The bending axis of a robot's wrist is driven by an HTD 3M belt, 6 mm wide, through a 24-tooth pulley on a solid 10 mm shaft. Distances run outwards from the shaft bearing's face, where the pulley may rest on the inner ring only. Around the bearing a fixed flange, 53 mm across, stands out to 3 mm. The belt runs from 8.5 to 14.5 mm, and the shaft ends at 15 mm. On the motor's pulley a rim that begins at 15 mm keeps the belt from running off outwards.

A key 3 mm wide lies in the shaft from 4.5 to 14.5 mm, with its top at radius 6.2. The drive peaks at 0.5 Nm and 4,800 rpm, reverses constantly and stays dry under a cover. We make 300 of these pulleys a year.

Constant reversing makes looseness the main concern, since the load is small: 0.5 Nm at a pitch radius of 11.5 mm is about 44 N. The key carries the torque, and an M3 set screw pressing on it stops the pulley from creeping along the shaft.

I turn the body from 6061, mill the 24 grooves and broach the keyway. A nose 12 mm across and 3.5 mm long touches only the bearing's inner ring, and holds the wider part 0.5 mm off the fixed flange. The keyway runs right through this thin nose, so the broach passes from end to end.

The next 4.5 mm form a rim 26.8 mm across. It houses the set screw and guides the belt on its inner side. The toothed part is 7 mm long for the 6 mm belt and has no outer flange, so the belt slips on from the open end.

The part in build123d (millimetres):

```python
"""Small driven pulley. z = 0 is where rim and teeth meet, 8 mm out from the bearing's face, and z points back toward the bearing."""

from collections import namedtuple
from math import acos, atan2, cos, degrees, hypot, pi, radians, sin, sqrt
from build123d import *

BEARING_PRESS = 0.01
Motor = namedtuple("Motor", "frame length pilot pcd screw flange shaft shaft_length key rotor")
MOTOR_750 = Motor(80, 128, 70, 90, 5, 8, 19, 35, 6, (44, 48))  # 80 servo frame, with brake and encoder
Cap = namedtuple("Cap", "bearing outer width seal body plug press sleeve length head steady steady_outer overhang", defaults=[0] * 6)
SMALL_CAP = Cap(6800, 19, 5, 0, 25, 10, 0.03)
STEADY_W = 4
Input = namedtuple("Input", "shaft outer width bore collar seal spigot land end cam cam_press teeth pitch belt pulley_hub face plate cap set_screw key")
SMALL = Input(10, 19, 5, 0, 12, 22, 36, -1.5, -9.5, 8, 0.02, 24, 3, 6, 4.5, -14.5, 5, SMALL_CAP, 3, (3, 10, 1.8))  # 6800 bearing, HTD 3M
TOOTH = {5: (0.57, 2.15, 3.2, 0.48), 3: (0.38, 1.3, 1.9, 0.26)}  # HTD: pitch line above the tips, groove depth, groove width, tip radius
CLIP = {47: (48.2, 1.5, 2.3), 37: (38.2, 1.5, 2.3), 27: (27.8, 1.2, 1.75), 19: (19.6, 1, 1.75)}  # rings without lugs, type SB: groove, thickness, width
CLIP_PLAY, CLIP_LAND = 0.1, 0.9  # beside a ring in its groove; between the groove and a pulley's end
PULLEY_RIM, PULLEY_HOLE, PULLEY_HOLES = 2.3, 8, 6  # the large motor pulleys are drilled lighter


def polar(r, angle, at=(0, 0)):
    return at[0] + r * cos(radians(angle)), at[1] + r * sin(radians(angle))


def circle_of(pcd, count, first=None, at=(0, 0)):
    """Points on a bolt circle, straddling the axes unless the first angle is given."""
    return [polar(pcd / 2, (180 / count if first is None else first) + 360 * k / count, at) for k in range(count)]


def tangents(circles):
    """An outline is a chain of circles (x, y, r), anticlockwise, r below zero for a hollow. Gives the outward normal's angle on the line that leaves each."""
    return [atan2(b[1] - a[1], b[0] - a[0]) - acos((a[2] - b[2]) / hypot(b[0] - a[0], b[1] - a[1])) for a, b in zip(circles, circles[1:] + circles[:1])]


def arcs_of(circles):
    """Start, middle and end of each arc of an outline."""
    normals, arcs = tangents(circles), []
    for (x, y, r), a, b in zip(circles, normals[-1:] + normals[:-1], normals):
        sweep = (b - a) % (2 * pi) if r > 0 else -((a - b) % (2 * pi))
        arcs.append([polar(r, degrees(a + sweep * f), (x, y)) for f in (0, 0.5, 1)])
    return arcs


UP = (Align.CENTER, Align.CENTER, Align.MIN)
ORIGIN = ((0, 0),)


def outline(circles, plane=Plane.XY, z=0):
    """The face inside an outline."""
    arcs = arcs_of(circles)
    edges = [e for arc, after in zip(arcs, arcs[1:] + arcs[:1]) for e in (Edge.make_three_point_arc(*arc), Edge.make_line(arc[2], after[0]))]
    return plane.offset(z) * Face(Wire(edges))


def polygon(points, plane=Plane.XY, z=0):
    return plane.offset(z) * Face(Wire.make_polygon(points))


def bore(plane, d, z0, z1, at=ORIGIN, mode=Mode.SUBTRACT):
    with Locations(plane), Locations(*[(x, y, min(z0, z1)) for x, y in at]):
        Cylinder(d / 2, abs(z1 - z0), align=UP, mode=mode)


def spin(profile, plane=Plane.XY, at=ORIGIN, mode=Mode.ADD):
    """Revolves a profile of (diameter, z)."""
    shape = Solid.revolve(polygon([(d / 2, z) for d, z in profile], Plane.XZ), 360, Axis.Z)
    add([plane.location * Pos(x, y) * shape for x, y in at], mode=mode)


def clip_z(kit):
    """Where the circlip meets the bearing that locates the shaft."""
    return kit.land - kit.width


def pulley_end(kit, driven):
    """Where a pulley's teeth end, from its hub's face."""
    return -kit.belt - 1 - kit.cap.overhang * bool(driven)


def steady_z(kit):
    """Where the steady bearing meets its circlip, from the face of the driven pulley's hub."""
    return pulley_end(kit, True) + CLIP_LAND + CLIP_PLAY + CLIP[kit.cap.steady_outer][1]


def tip_d(kit):
    return round(kit.teeth * kit.pitch / pi - 2 * TOOTH[kit.pitch][0], 2)


def pulley_profile(kit, hole, nose):
    """Teeth below z = 0, the hub as one rim above it; a driven pulley has a nose that reaches the bearing, and on a hollow shaft the steady bearing's seat and its circlip's groove."""
    low, hub, rim, c, tight = pulley_end(kit, nose), kit.pulley_hub, tip_d(kit) + 2 * PULLEY_RIM, 0.3, kit.cap.steady_outer - BEARING_PRESS
    top = [(kit.collar, hub), (kit.collar, hub + nose)] if nose else []
    mouth = [(hole, low + c), (hole + 2 * c, low)]
    if nose and kit.cap.sleeve:
        groove, z, back = CLIP[kit.cap.steady_outer][0], steady_z(kit), low + CLIP_LAND
        mouth = [(hole, z + STEADY_W), (tight, z + STEADY_W), (tight, z), (groove, z), (groove, back), (tight, back), (tight, low + c), (tight + 2 * c, low)]
    return [(tip_d(kit) - 2 * c, low), (tip_d(kit), low + c), (tip_d(kit), 0), (rim, 0), (rim, hub - c), (rim - 2 * c, hub), *top, (hole, hub + nose), *mouth]


def pulley_nose(kit):
    return clip_z(kit) - kit.face - kit.pulley_hub


def keyway_top(motor):
    return motor.shaft / 2 + {6: 2.8, 5: 2.3, 3: 1.4}[motor.key]  # DIN 6885


def keyway(kit, motor=None):
    """Its width and its top; a driven pulley's is cut right through the thin nose."""
    return (motor.key, keyway_top(motor)) if motor else (kit.key[0], kit.collar / 2 + 0.4)


def tooth_gap(kit):
    """The circle of a groove's round bottom, and that of the tooth tip beside it."""
    (_, depth, width, blend), tip = TOOTH[kit.pitch], tip_d(kit) / 2
    return (tip - depth + width / 2, 0, width / 2), (sqrt((tip - blend) ** 2 - (width / 2 + blend) ** 2), width / 2 + blend, blend)


def pulley_holes(kit, motor):
    """Half way between the bore and the grooves."""
    return circle_of(round((motor.shaft + tip_d(kit)) / 2 - TOOTH[kit.pitch][1]), PULLEY_HOLES)


kit = SMALL
motor = None

hole, nose = (motor.shaft, 0) if motor else (kit.shaft, pulley_nose(kit))
(wide, top), (bottom, (x, y, blend)), clear, low = keyway(kit, motor), tooth_gap(kit), tip_d(kit) / 2 + 0.55, pulley_end(kit, nose)
with BuildPart() as part:
    spin(pulley_profile(kit, hole, nose))
    with BuildSketch():
        with PolarLocations(0, kit.teeth):
            add(outline([bottom, (x, -y, -blend), (clear, -y - 0.3, 0.5), (clear, y + 0.3, 0.5), (x, y, -blend)]))
    extrude(amount=low, mode=Mode.SUBTRACT)
    with Locations((0, 0, low)):
        Box(top, wide, kit.pulley_hub + nose - low, align=(Align.MIN, Align.CENTER, Align.MIN), mode=Mode.SUBTRACT)
    bore(Plane.YZ, kit.set_screw, 0, tip_d(kit), [(0, kit.pulley_hub / 2)])
    if motor is MOTOR_750:
        bore(Plane.XY, PULLEY_HOLE, low, kit.pulley_hub, pulley_holes(kit, motor))

result = part.part
```
